- Job: upper long member on each side of a towed deep-sea sonar cage. The cage hangs from it.
- Datum: nose end = 0, measured aft. The cage is 3,000 mm long.
- Lifting eyes stand just inboard of it at 130 and 2,860. The middles of their rings are 103 mm above its top face.
- Posts, 40 mm fore and aft, meet its underside from 0, 250, 1,195, 2,320 and 2,960. They stand on a lower rail of the same section.
- Cross members 75 mm deep end in its inboard side at 250, 1,195, 1,570, 1,945, 2,320, 2,695 and 2,960. They must lie below its top face.
- At the nose it meets a beam of the same section at a right angle.
- Zinc anodes sit on its outer side, each on one M10 bolt, at 450 and 2,630.
- Load at proof, on each side of the cage: 15 kN spread between the eyes, plus 11.5 kN of end thrust from the sloping lift wires.
- Seawater, and repair in any port.
- Two a year.

The rail is a beam with many things joined to it, so I want flat faces and a section that any port stocks and can weld: S235 channel, 100 × 50 × 5, sawn and drilled.

It opens inboard. The 90 mm between its flanges takes the 75 mm cross members, whose ends reach the web and stay below the top face.

Bending is 15 kN × 2.73 m / 8 = 5.1 kN m. The wires pull 153 mm above the rail's mid-height, so their thrust adds 11.5 kN × 0.153 m = 1.8 kN m. On 28.7 cm³ the sum of 6.9 kN m gives 240 MPa, and the thrust itself adds 11,500 / 950 = 12 MPa. Yield is 235 MPa, so the rail can't carry this alone. The posts make the lower rail bend with it and take about half of the bending, which leaves 120 + 12 = 132 MPa.

The nose end is cut at 45° across the flanges, so that rail and beam close the corner as a mitre. The tail end is square. The 11 mm anode holes lie at mid-height of the web, where bending stress is least. There is also a 20 mm hole at 230. Both ends have a 0.4 mm edge break, because hands meet them.

The model, in build123d:

```python
"""Top rail."""

from collections import namedtuple
from math import radians, tan
from build123d import *

Y = Vector(0, 1, 0)
Z = Vector(0, 0, 1)
UP = (Align.CENTER, Align.CENTER, Align.MIN)
Section = namedtuple("Section", "kind w h wall corner", defaults=(0,))
Bore = namedtuple("Bore", "at along d depth tap tap_depth", defaults=(0, 0))
Bar = namedtuple("Bar", "section length start end bores", defaults=((0, 0), (0, 0), ()))  # start, end: mitre and bevel
CLEAR = {3: 3.4, 4: 4.5, 5: 5.5, 6: 6.6, 8: 9, 10: 11, 12: 13}
EDGE_BREAK = 0.4  # cut edges that a hand meets are ground off before the coat
LENGTH = 3000
RAIL = Section("channel", 100, 50, 5)
NOSE_HOLE_Y = 230
NOSE_HOLE_D = 20
ANODE_YS = (450, 2630)


def drill(bores):
    for b in bores:
        with Locations(Plane(b.at, z_dir=b.along)):
            Cylinder(b.d / 2, b.depth, align=UP, mode=Mode.SUBTRACT)
            if b.tap:
                Cylinder(b.tap / 2, b.tap_depth, align=UP, mode=Mode.SUBTRACT)


def sawn(bar):
    """A length of stock along z with its two cuts and its holes."""
    kind, w, h, wall, corner = bar.section
    with BuildPart() as part:
        with BuildSketch(Plane.XY.offset(-w)):
            if kind == "channel":
                Rectangle(w, h, align=(Align.CENTER, Align.MIN))
                with Locations((0, wall)):
                    Rectangle(w - 2 * wall, h, align=(Align.CENTER, Align.MIN), mode=Mode.SUBTRACT)
            elif kind == "angle":
                Polygon((0, 0), (w, 0), (w, wall), (wall, wall), (wall, h), (0, h), align=None)
            elif kind == "tube":
                Circle(w / 2)
                Circle(w / 2 - wall, mode=Mode.SUBTRACT)
            elif kind == "box":
                RectangleRounded(w, h, corner)
                RectangleRounded(w - 2 * wall, h - 2 * wall, max(corner - wall, 0.5), mode=Mode.SUBTRACT)
            else:
                Rectangle(w, h)
        extrude(amount=bar.length + 2 * w)
        for z, (mitre, bevel), keep in ((0, bar.start, Keep.TOP), (bar.length, bar.end, Keep.BOTTOM)):
            split(bisect_by=Plane((0, 0, z), z_dir=(-tan(radians(mitre)), -tan(radians(bevel)), 1)), keep=keep)
        drill(bar.bores)
    return part.part


TOP_RAIL = Bar(RAIL, LENGTH, start=(0, 45), bores=[Bore((0, 0, NOSE_HOLE_Y), Y, NOSE_HOLE_D, 14), *(Bore((0, 0, y), Y, CLEAR[10], 12) for y in ANODE_YS)])


def dressed(bar, *ends):
    """A sawn length whose ends at these z have their edges broken."""
    with BuildPart() as part:
        add(sawn(bar))
        cuts = part.faces().filter_by(GeomType.PLANE).filter_by(lambda f: abs(f.normal_at().Z) > 0.1)
        chamfer([e for z in ends for e in cuts.sort_by_distance(Z * z)[0].edges()], EDGE_BREAK)
    return part.part


result = dressed(TOP_RAIL, 0, TOP_RAIL.length)
```
